If a centrifuge's rotor bursts, this wall round the bowl must stop its pieces, of which the worst are four 1.4 kg carriers with ½ x 1.4 x (492 x 0.156)² = 4.1 kJ each, flying out between 130 and 237 mm above the base's floor. It stands on that floor, under a deck at 276 mm and within a radius of 260 mm, and insulating foam joins it to the bowl, whose taped cooling coil reaches a radius of 235.4 mm; the bowl is lowered in with a pipe, later lagged to 21.5 mm, and a 2 mm pipe already fitted, which leave 252 mm up and 70 mm to either side of the ring's centreline, while two cables and the fan's air pass below the foam, 54 mm up. Four lugs that bolt the ring down and a lip inside its top are welded to it, and an M6 stay from the machine's front wall screws into it 252 mm up, a quarter turn from the pipes' side. All else on the bench, which carries 150 kg, weighs about 107 kg, the air round the ring may be damp, and we build 2,000 machines a year.

The ring has to be tough, weldable and as heavy as the bench allows. I use 6.35 mm S235 plate, cut flat by laser, rolled to an outer radius of 256 mm and welded at the seam. It weighs about 21 kg. Twice the thickness would use up nearly all of the 43 kg that is left. Whether 6.35 mm stops a carrier is to be tested.

The bore of 249.65 mm leaves 14 mm for foam outside the taped coil. The height of 272 mm carries the wall well past the carriers' band and stops 4 mm under the deck.

The openings for pipes, cables and air are notches cut in the flat sheet, either below that band or from its upper edge upward. The two for the pipes, 30 and 12 mm wide, are open at the top so that the bowl can drop in with its pipes on. Seven at the foot end 52 mm up: two for cables and five for air. There is also an M6 thread near the top. Zinc plating follows the welding.

CAD program (FreeCAD, mm):

```python
"""Guard ring. Z = 0 is the bench, 26.35 mm below the base's floor; the front is +X and the pipes leave toward +Y."""

import math
import FreeCAD as App
import Part
from FreeCAD import Vector

X = Vector(1, 0, 0)
Z = Vector(0, 0, 1)
ARMOUR = 6.35
BOTTOM = 20
FLOOR = BOTTOM + ARMOUR
BOWL_T = 1.21
BOWL_RIM = 299.5
GUARD_R = 256
GUARD_TOP = BOWL_RIM - BOWL_T
FOAM_Z = 80
GUARD_BORE = GUARD_R - ARMOUR
STAY_Z = 278
COIL_Z = 150
COIL_PITCH = 16
COIL_TURNS = 4
COIL_TOP = COIL_Z + 2 * COIL_PITCH * COIL_TURNS
TAIL_X = 70
GROMMETS = {"motor": (-10, 76), "sensors": (112, 76)}


def block(xs, ys, zs):
    return Part.makeBox(xs[1] - xs[0], ys[1] - ys[0], zs[1] - zs[0], Vector(xs[0], ys[0], zs[0]))


GUARD_WINDOWS = [GROMMETS["motor"][0], GROMMETS["sensors"][0]]


def guard_notches():
    """Angle, width and heights of the notches for pipes, cables and the air that the fan draws past the motor."""
    slant = lambda a: math.degrees(math.asin(a / GUARD_R))
    return ([(90 - slant(x), width, (COIL_TOP - width / 2, GUARD_TOP)) for x, width in ((TAIL_X, 30), (-TAIL_X, 12))]
            + [(slant(y), 28, (FLOOR, FOAM_Z - 2)) for y in GUARD_WINDOWS]
            + [(a, 36, (FLOOR, FOAM_Z - 2)) for a in range(66, 115, 12)])


height = GUARD_TOP - FLOOR
base = Vector(0, 0, FLOOR)
ring = Part.makeCylinder(GUARD_R, height, base).cut(Part.makeCylinder(GUARD_BORE, height, base))

for angle, width, zs in guard_notches():
    notch = block((GUARD_R - 10, GUARD_R + 1), (-width / 2, width / 2), zs)
    notch.rotate(Vector(0, 0, 0), Z, angle)
    ring = ring.cut(notch)

# The stay's hole starts 1 mm outside the ring
ring = ring.cut(Part.makeCylinder(6 / 2, 8 + 1, Vector(GUARD_R + 1, 0, STAY_Z), -X))

result = ring
Part.show(result)
```
